- Job: half of a clamp that holds five lines of an underwater robot's tether, so that stray pull doesn't reach their couplings. A separate rope takes the towing load.
- Datum: centre of the split plane between two facing halves; X across the lines, Y away from the split, Z along the lines.
- Lines, all in the split plane: 28 mm hose at X -54, 28 at -22, 9 mm cable at 0, 25 mm hose at 22, 28 at 54.
- A flat steel plate backs each half at Y 23. M8 screws pass through the whole stack at X ±77, Z 0.
- The plates are 172 wide. A second pair of halves sits 48 further along Z.
- The hoses have rubber covers that must not be cut. Wet, with grit.
- 240 a year, as two pairs per robot.

Rubber covers and water point to a plastic that neither corrodes nor cuts. Acetal is stiff enough to hold a bore's shape and can be milled from 20 mm sheet, so no mould is needed for 240 a year. A laser would leave tapered, burnt bores at this thickness, and formaldehyde in the fumes.

Each half bore is 0.8 mm smaller in diameter than its line, so closing the screws squeezes every line by the same amount. The tightest web, between the cable and the 28 mm hose beside it, is 22 - 13.6 - 4.1 = 4.3 mm. Behind the largest bores 9.4 mm remain.

The outline is the same through the thickness, so one piece turned over serves as the facing half. Two 9 mm holes are drilled from the back for the screws. At 20 mm thick, the two pairs stand 28 mm apart. Tumbling rounds the edges that touch the hoses.

CAD program (FreeCAD, mm):

```python
"""Tether jaw. The lines run along Z in the plane Y = 0; the screws draw two jaws shut on them."""

import FreeCAD as App
import Part
from FreeCAD import Vector

SIDES = (-1, 1)  # toward -X, toward +X
CLEAR = {3: 3.4, 4: 4.5, 5: 5.5, 6: 6.6, 8: 9, 10: 11, 12: 13.5, 16: 17}
GRIP_HALF = 86
GRIP_DEPTH = 23
GRIP_T = 20
GRIP_SQUEEZE = 0.8
GRIP_SCREW_Y = 77
TETHER_CABLE = 9
WATER = (25, 32, 42, 30, 18, 24)
MAIN = (28, 35, 42, 32, 22, 30)
GRIPPED = {"drain": (-54, MAIN[0]), "return": (-22, MAIN[0]), "cable": (0, TETHER_CABLE), "water": (22, WATER[0]), "pressure": (54, MAIN[0])}  # place in the jaws and diameter; the main hoses cross, for wide bends


def rod(d, start, end):
    run = Vector(*end) - Vector(*start)
    return Part.makeCylinder(d / 2, run.Length, Vector(*start), run)


jaw = Part.makeBox(2 * GRIP_HALF, GRIP_DEPTH, GRIP_T, Vector(-GRIP_HALF, 0, -GRIP_T / 2))
for x, d in GRIPPED.values():
    jaw = jaw.cut(rod(d - GRIP_SQUEEZE, (x, 0, -GRIP_T / 2), (x, 0, GRIP_T / 2)))
for side in SIDES:
    jaw = jaw.cut(rod(CLEAR[8], (side * GRIP_SCREW_Y, 0, 0), (side * GRIP_SCREW_Y, GRIP_DEPTH, 0)))

result = jaw
Part.show(result)
```
